- Front bearing for a scale's pinion, guide for its rack and anchor for its dial.
- Datum: the pinion's axis where it meets the rear of the case's front panel; depth is measured backward, "up" along the panel.
- Frame: a plate 17 mm behind, with tapped M3 holes 15.5 mm above and below the axis.
- Pinion: 2.9 mm journal; teeth 9.5 mm across, centred 8.5 mm deep. Its front shoulder lies 1.75 mm deep.
- Rack: 0.8 mm thick, running up and down on the right, from 3.75 to 10 mm off the axis, centred 8.5 mm deep. It drifts about 1 mm in depth and must never leave mesh; the teeth engage 1 mm deep.
- Dial: two M3 screws from the front, 24.5 mm left and right of the axis.
- 50,000 a year are needed.

A hat section in 1.5 mm galvanised steel joins all three jobs in one stamping. Its top carries the 3 mm bearing hole, and its feet stand on the frame 17 mm behind. The legs are 15 mm apart inside, so the 9.5 mm pinion turns between them.

The rack passes through a slot in each leg. The slot ends 0.4 mm behind the rack's back edge. The rack can therefore back off by 0.4 mm, less than the 1 mm of tooth engagement, and stays in mesh. The slots are 2.8 mm across the rack's 0.8 mm thickness, which leaves 1 mm either way for its drift.

The body is 26 mm wide, too narrow for the dial screws, so two round-ended ears reach out to them. Drawn collars 1.3 mm high give those M3 threads more depth than the sheet. A progressive die makes the piece.

CAD program (CadQuery, mm):

```python
"""Pinion bracket."""

import cadquery as cq

M3 = 3
M3_CLEAR = 3.4
M3_COLLAR = (M3, 1.3)
DIAL_SCREW_X = 24.5
PLATE = 1.5
MODULE = 0.5
TEETH = 17
JOURNAL_HOLE = 3
BRACKET_H, BRACKET_W, BRACKET_LEG, BRACKET_FOOT, BRACKET_SCREW, BRACKET_EAR = 17, 26, 9, 20.5, 15.5, 10
RACK_BACK = 10
RACK_SLOT = 2.8
RACK_PLAY = 0.4
PITCH_R = MODULE * TEETH / 2


def collar(d, h, t):
    """An extruded collar in sheet t thick, standing on z = 0."""
    return cq.Workplane("XY").circle((d + t) / 2).circle(d / 2).extrude(h)


# Front bearing of the pinion, guide of the rack and seat of the dial. Origin on its top
inner, outer = PLATE, 2 * PLATE  # bend radii
bracket = (
    cq.Workplane("YZ")
    .hLineTo(BRACKET_LEG - outer)
    .tangentArcPoint((outer, -outer))
    .vLineTo(PLATE + inner - BRACKET_H)
    .tangentArcPoint((inner, -inner))
    .hLineTo(BRACKET_FOOT)
    .vLineTo(-BRACKET_H)
    .hLineTo(BRACKET_LEG + inner)
    .tangentArcPoint((-outer, outer))
    .vLineTo(-outer)
    .tangentArcPoint((-inner, inner))
    .hLineTo(0)
    .close()
    .extrude(BRACKET_W / 2, both=True)
    .mirror("XZ", union=True)
)

ears = cq.Workplane("XY").slot2D(2 * DIAL_SCREW_X + BRACKET_EAR, BRACKET_EAR).extrude(-PLATE)
bracket = bracket.union(ears)
for x in (-DIAL_SCREW_X, DIAL_SCREW_X):
    bracket = bracket.union(collar(*M3_COLLAR, PLATE).translate((x, 0, -PLATE - M3_COLLAR[1])))

bracket = (
    bracket.faces(">Z").workplane(origin=(0, 0, 0))
    .hole(JOURNAL_HOLE)
    .pushPoints([(-DIAL_SCREW_X, 0), (DIAL_SCREW_X, 0)])
    .hole(M3)
    .pushPoints([(0, -BRACKET_SCREW), (0, BRACKET_SCREW)])
    .hole(M3_CLEAR)
)

rack_w = RACK_BACK - PITCH_R + 2
rack_slot = (
    cq.Workplane("XY")
    .box(rack_w, 2 * BRACKET_LEG, RACK_SLOT)
    .edges("|Y")
    .fillet(0.3)
    .translate((RACK_BACK + RACK_PLAY - rack_w / 2, 0, -BRACKET_H / 2))
)
result = bracket.cut(rack_slot)
```
